This panel closes the left side, seen from in front of the nose, of a driverless forklift's cabinet, 250 mm from the centre plane and up to 1222 mm high; measured from the drive axle, a front hood meets it 12 mm ahead and, below 529 mm height, along a 45° line that the nose cover continues down to 271 mm ahead, while the back cover lies on it with its outer face 105 mm behind, on M5 screws 232 mm from the centre plane at 350, 630, 910 and 1190 mm height. A 180 mm wheel, 90 mm up, comes off sideways, a scanner looks out below 92 mm at the nose and its housing shows through a 36 by 22 mm opening (229 mm ahead, 111 mm up), and M5 threads behind the panel are 3 mm ahead and 89 mm behind at 205 and 323 mm, and 1 mm ahead at 1198 mm. It also takes a 60 by 84 mm charging plate (43 mm behind, 264 mm up), a 22 mm keyed isolator (45 mm behind, 1020 mm up) and a 280 by 11 mm light bar at 45° (128 mm ahead, 338 mm up); 200 a year, indoors.

A panel this large with this many openings, at 200 a year, suits sheet: 2 mm DC01, laser cut, folded and powder coated. One bend along the back makes a 28 mm return, which stiffens the tall edge and holds clinch nuts, in 6.4 mm holes, for the back cover.

The wheel arch keeps 12 mm from the tyre in front and above. Behind the wheel only a narrow strip is left; it starts 3 mm behind the tyre and runs down to 40 mm height with the return. In sheet alone, this strip is too weak: at 140 MPa, the least yield strength of DC01, a push of about 50 N at its foot, 152 mm below the top of the arch, bends it for good towards the tyre. So a bar of 17 by 8 mm, 290 mm long, cut from S355 plate, is welded with its 17 mm side to the inner face of the return, flush with the free edge and from 40 mm height up, before the panel is coated. Even by itself and at the same 140 MPa, the bar bears 140 × (17 × 8² / 6) / 152, about 165 N. It comes no nearer to the tyre than the strip does, and ends 20 mm below the lowest clinch nut's centre. It reaches behind the bracket that holds the lower M5 threads, so the panel is held 3 mm outside its place and 8 mm too far back, slid forward and then pressed home. In front, the lower edge stops at 92 mm, so the scanner sees out under it.

The charging plate's opening is 1 mm larger on each side, and the light bar's slot 0.5 mm. The isolator's 22.3 mm hole has a keyway, so its body cannot turn.

The model, in OpenSCAD:

```openscad
// Left side cover.

$fn = 96;
eps = 0.01;

HALF = 250;
TOP = 1222;
CHAMFER = 30;
COVER = 2;
NOSE_Y = -303;
SEAM_Y = -12;
BACK_Y = 105;
SKIRT_Z = 92;
NOSE_Z = 238;
SHELF_RISE = NOSE_Z - NOSE_Y;  // on the 45 degree nose shelf, z = y + SHELF_RISE
ARCH_R = 102;
BACK_Z = 196;
RETURN = 28;
SKIRT_BAR = [17, 290, 8];  // width, length and thickness
CLEAR_M5 = 5.5;
SIDE_SCREWS = [for (y = [-3, 89], z = [205, 323]) [y, z]];
TOP_SCREW_Z = 1198;
SEAM_OFFSET = 11;
BACK_SCREWS = [for (z = [350, 630, 910, 1190]) [-232, z]];
BAR_WIDTH = 11;
SIDE_BAR = 280;
SIDE_BAR_AT = [-128, 338];
STUD_OUT = 10;
ISOLATOR_AT = [45, 1020];
CHARGER_AT = [43, 264];
CHARGER = [60, 84];
BUTTON_HOLE = 22.3;
CLEARANCE = 20;
BASE = 20;
BASE_TOP = CLEARANCE + BASE;
WHEEL_D = 180;
AXLE_Z = WHEEL_D / 2;
SCANNER_Y = -232;

SIDE_STUDS = [for (a = [45, 225]) SIDE_BAR_AT + (SIDE_BAR / 2 + STUD_OUT) * [cos(a), sin(a)]];

start = NOSE_Y + CHAMFER + 2;
arch = AXLE_Z + ARCH_R;

function arc(centre, r, from, to, steps = 24) =
    [for (k = [0 : steps]) let (a = from + (to - from) * k / steps) centre + r * [cos(a), sin(a)]];

module oblong(width, height, radius) {
    offset(r = radius) square([width - 2 * radius, height - 2 * radius], center = true);
}

// Extrudes a profile in y and z inwards from the outer face of the wall.
module on_wall(extra = 0) {
    translate([-HALF - extra, 0, 0])
        rotate([90, 0, 90])
            linear_extrude(COVER + 2 * extra) children();
}

module pierce(points, diameter) {
    on_wall(eps) for (p = points) translate(p) circle(d = diameter);
}

// Sheet that is folded from the wall into the return at the back.
module flange(front, low, high) {
    back = BACK_Y - COVER;
    bend = [-HALF + 2 * COVER, back - 2 * COVER];
    translate([0, 0, low]) linear_extrude(high - low) polygon(concat(
        [[-HALF + RETURN, back]],
        arc(bend, 2 * COVER, 90, 180),
        [[-HALF, front], [-HALF + COVER, front]],
        arc(bend, COVER, 180, 90),
        [[-HALF + RETURN, back - COVER]]
    ));
}

module wall() {
    r = ARCH_R - 4;
    on_wall() polygon(concat(
        [[start, SKIRT_Z], [-ARCH_R, SKIRT_Z]],
        arc([-ARCH_R + r, arch - r], r, 180, 90, 90),
        [
            [BACK_Y - 7, arch],
            [BACK_Y - 7, SEAM_Y + SHELF_RISE],
            [SEAM_Y, SEAM_Y + SHELF_RISE],
            [start, start + SHELF_RISE]
        ]
    ));
}

difference() {
    union() {
        flange(SEAM_Y, BACK_Z, TOP);
        flange(WHEEL_D / 2 + 3, BASE_TOP, BACK_Z);
        // welded to the return, it stiffens the strip behind the wheel
        translate([-HALF + RETURN - SKIRT_BAR[0], BACK_Y - 2 * COVER - SKIRT_BAR[2], BASE_TOP])
            cube([SKIRT_BAR[0], SKIRT_BAR[2], SKIRT_BAR[1]]);
        wall();
    }

    on_wall(eps) {
        translate([SCANNER_Y + 3, 111]) oblong(36, 22, 3);
        translate(SIDE_BAR_AT) rotate(45) oblong(SIDE_BAR + 1, BAR_WIDTH + 1, 2);
    }
    pierce(concat(SIDE_SCREWS, [[SEAM_Y + SEAM_OFFSET, TOP_SCREW_Z]]), CLEAR_M5);
    pierce(SIDE_STUDS, 3);
    for (p = BACK_SCREWS)
        translate([p[0], BACK_Y - COVER + eps, p[1]])
            rotate([90, 0, 0]) cylinder(d = 6.4, h = COVER + 2 * eps);

    on_wall(eps) {
        translate(ISOLATOR_AT) {
            circle(d = BUTTON_HOLE);
            translate([0, 11]) square([3.2, 4], center = true);  // IEC 60947-5-1 keyway
        }
        translate(CHARGER_AT) oblong(CHARGER[0] + 2, CHARGER[1] + 2, 5);
    }
}
```
